This is the middle section of a servo's housing, clamped between an upper and a lower part by four long screws. It must also take the heat out of the motor.

Datum: centre of the footprint, z = 0 at the lower seam, +y toward the lead.
- Outline 40.2 x 20.1 mm, flush with both neighbours; upper seam at z 15.7.
- Motor: 17.0 mm across at y −10.0, passing right through. It loses 3 W for good, in air of up to 55 °C, and is located by the upper part.
- Screws: 1.7 mm, at x ±7.6, y ±17.7.
- Both neighbours reach 0.6 mm past their seams, within 18.2 x 38.3 mm.
- A sensor hangs from above at y 10.1, 17 mm wide across x.
- The lead's rubber neck, 6.4 mm wide, is to be held down to 0.8 mm above the lower seam at the +y end.
- 20,000 a year.

Heat decides this part. Aluminium 6063 conducts well and extrudes into a hollow section, so the motor's seat has no draft: 17.1 mm all the way, 0.05 mm from the can, a gap that paste can fill. Extrusion holds such a bore only to about ±0.2 mm, so the profile leaves the die with a seat of 16.6 mm. It is sawn, milled at both ends, bored to 17.1 mm in one set-up with the upper rebate, and anodised black.

The motor leaves 1.5 mm of wall at each flank. Round the sensor the wall is 1.3 mm, which keeps 0.25 mm free at each side of its 17 mm. The two screws beside the motor run in channels that open into its seat; the other two pass through the corners of the sensor's room.

Rebates 0.8 mm deep at both ends take the neighbours' 0.6 mm and leave a 0.9 mm rim. A notch 6.4 mm wide closes over the rubber neck. Seven vee grooves, 0.35 mm deep, run along each flank and add about 13% to its area; at the motor 1.15 mm of wall remains under them. They are cut after anodising and bare 31% of the flank, and bright metal radiates far less than the black it replaces. So they are there for looks and don't help the cooling.

CAD program (build123d, mm):

```python
"""Middle case. Here the lower seam lies at z = 5.4 (CASE_Z), not at z = 0 as in the brief."""

from build123d import *

LENGTH, WIDTH, CORNER = 40.2, 20.1, 1.0
CASE_Z = 5.4
DECK_Z = 21.1
SCREW_X = 7.6
SCREW_Y = 17.7
RIM = 0.9
REBATE = 0.8
REBATE_R = 1.8
OUTPUT_Y, LAST_CENTRES, CENTRES = 10.1, 10.95, 9.15
CENTRE_Y = OUTPUT_Y - LAST_CENTRES
MOTOR_Y = CENTRE_Y - CENTRES
CASE_WALL, BEAD_D, BEAD_STEP, PORT_D = 1.3, 1.2, 2.0, 2.4
GROOVES, GROOVE_PITCH, GROOVE_DEPTH = 7, 1.55, 0.35
NOTCH = (6.4, 3.1)
MOTOR_D = 17.0
MOTOR_SEAT = 17.1
UP = (Align.CENTER, Align.CENTER, Align.MIN)
SCREWS = [(x, y) for y in (-SCREW_Y, SCREW_Y) for x in (-SCREW_X, SCREW_X)]


def level(z):
    return Plane.XY.offset(z)


def register(play=0):
    with BuildSketch() as sketch:
        RectangleRounded(WIDTH - 2 * (RIM + play), LENGTH - 2 * (RIM + play), REBATE_R - play)
    return sketch.sketch


def case_section(seat=MOTOR_SEAT):
    """The section: a round seat for the motor, here as bored, a room for the electrics, and four screw channels."""
    with BuildSketch() as section:
        RectangleRounded(WIDTH, LENGTH, CORNER)
        with BuildSketch(mode=Mode.SUBTRACT) as room:
            with Locations((0, LENGTH / 2 - CASE_WALL)):
                Rectangle(WIDTH - 2 * CASE_WALL, LENGTH / 2 - CASE_WALL - MOTOR_Y, align=(Align.CENTER, Align.MAX))
            with Locations((0, MOTOR_Y)):
                Circle(MOTOR_D / 2 + CASE_WALL, mode=Mode.SUBTRACT)
            fillet(room.vertices(), PORT_D / 2)
            with GridLocations(WIDTH - 2 * CASE_WALL, 2 * (SCREW_Y - BEAD_STEP), 2, 2):
                Circle(BEAD_D / 2, mode=Mode.SUBTRACT)
            with GridLocations(2 * (SCREW_X - BEAD_STEP), LENGTH - 2 * CASE_WALL, 2, 2):
                Circle(BEAD_D / 2, mode=Mode.SUBTRACT)
        with BuildSketch(mode=Mode.SUBTRACT):
            with Locations((0, MOTOR_Y)):
                Circle(seat / 2)
            for x, y in SCREWS[:2]:
                SlotCenterPoint((x / 2, (y + MOTOR_Y) / 2), (x, y), PORT_D)
    return section.sketch


GROOVE_ZS = [(CASE_Z + DECK_Z) / 2 + (k - (GROOVES - 1) / 2) * GROOVE_PITCH for k in range(GROOVES)]

with BuildPart() as case:
    extrude(level(CASE_Z) * case_section(), amount=DECK_Z - CASE_Z)
    extrude(level(CASE_Z) * register(), amount=REBATE, mode=Mode.SUBTRACT)
    extrude(level(DECK_Z) * register(), amount=-REBATE, mode=Mode.SUBTRACT)
    with Locations((0, LENGTH / 2, CASE_Z)):
        Box(NOTCH[0], 2 * CASE_WALL, REBATE, align=UP, mode=Mode.SUBTRACT)
    # Vee grooves, cut bright after anodising
    with BuildSketch(Plane.XZ):
        with Locations(*[(side * WIDTH / 2, z) for side in (-1, 1) for z in GROOVE_ZS]):
            RegularPolygon(GROOVE_DEPTH, 4)
    extrude(amount=LENGTH, both=True, mode=Mode.SUBTRACT)

result = case.part
```
